A welding table's body is a box, open below. Design its long side wall. Heights are from the wall's lower edge.

- The wall is 1200 long and 188 high. A 12 mm top plate lies on its upper edge, flush outside. Two end walls, 12 thick, butt against its inner face, flush with its ends; they bring the bevels for the outer corner welds.
- All outer joints are faced flush after welding and must keep their strength. Inside, the corners get 6 mm fillets.
- Tooling holes, 16.0 to 16.2 through 12 mm: rows at 50 and 150 (12 holes each) and 100 (11 holes), pitch 100, each row centred. Bolts also enter from inside.
- At each end a leg's corner plate meets the wall. Its upper face is at 28, its edge lies 9 mm in from the wall's outer face, and it runs from 27 to 209 mm from the wall's end. It pushes up with 4.3 kN, which welds alone should not carry.
- No iron may reach stainless work.
- Yearly need: 400.

Like the work it touches, the wall is 304. It is laser-cut from 15 mm plate, and milled to 12 with its holes once the body is welded.

A bevel along the outer upper edge takes the weld to the top. It is cut 7 mm deep, so 4 mm remains after 3 mm of facing. The two upper corners are cut back by the same 4 mm, so that the seam over the end wall runs through.

Inside, two rebates 3 deep and 28 high receive the corner plates. Their shoulders take the 4.3 kN in bearing: over about 178 mm of contact, 4,300 / (178 × 3) ≈ 8 N/mm². Each rebate starts 18 mm from the wall's end, which leaves a 6 mm land for the corner fillet beside the end wall.

The 35 holes are 16.15 with 1.5 chamfers at both ends, for pins from outside and bolts from inside.

CAD program (CadQuery, mm):

```python
"""Long wall."""

import cadquery as cq

LENGTH = 1200
SIDE = 200  # depth of the sides, with the top
PLATE = 12  # top and walls, as faced after welding
BORE, PITCH = 16.15, 100  # weld table system 16 (16 +0.2), in its 100 mm grid
BORE_CHAMFER = 1.5  # at both ends: the inner one leads in a joining bolt and seats a locking bolt's balls
EDGE_BREAK = 0.5
WALL_H = SIDE - PLATE
SEAM = 4  # depth that the outer welds, laid in 45 degree bevels, keep after facing
FILLET = 6  # leg of the inner welds of walls and mounts
LEDGE, LEDGE_R = 3, 6  # rebates inside the walls, in which the leg mounts lie
MOUNT_EDGE = 200
MOUNT_T = 15
MOUNT_RECESS = 13
LEDGE_H, LEDGE_L = MOUNT_RECESS + MOUNT_T, MOUNT_EDGE - LEDGE
ON_EDGE = (True, False, False)


def row(count):
    """Places on the grid, centred on zero."""
    return [(i - (count - 1) / 2) * PITCH for i in range(count)]


def wall_bores(side):
    """Three rows, half a pitch apart; the middle one is staggered."""
    n = side // PITCH
    return [(x, SIDE / 2 + k * PITCH / 2) for k, count in ((-1, n), (0, n - 1), (1, n)) for x in row(count)]


def ledge_places(side):
    """Middles of a wall's two rebates, which leave the corner's fillet its land."""
    return [(i * (side / 2 - PLATE - FILLET - LEDGE_L / 2), 0) for i in (-1, 1)]


def wall_slab(length):
    """Lies with its outer face up and its lower edge on the x axis; bevel and upper corners are cut away for the welds."""
    box = cq.Workplane("XY").box(length, WALL_H, PLATE, centered=ON_EDGE)
    bevelled = box.edges(">Y and (|Z or >Z)").chamfer(SEAM)
    slab = box.edges("(<Y and |X) or (>Z and |Y)").chamfer(EDGE_BREAK)
    return slab.intersect(bevelled)


ledges = (
    cq.Workplane("XY")
    .pushPoints(ledge_places(LENGTH))
    .rect(LEDGE_L, 2 * LEDGE_H)
    .extrude(LEDGE)
    .edges("|Z")
    .fillet(LEDGE_R)
)

plate = (
    wall_slab(LENGTH)
    .faces(">Z")
    .workplane(origin=(0, 0, PLATE))
    .pushPoints(wall_bores(LENGTH))
    .hole(BORE)
    .faces("|Z")
    .edges("%CIRCLE")
    .chamfer(BORE_CHAMFER)
    .cut(ledges)
)

result = plate
```
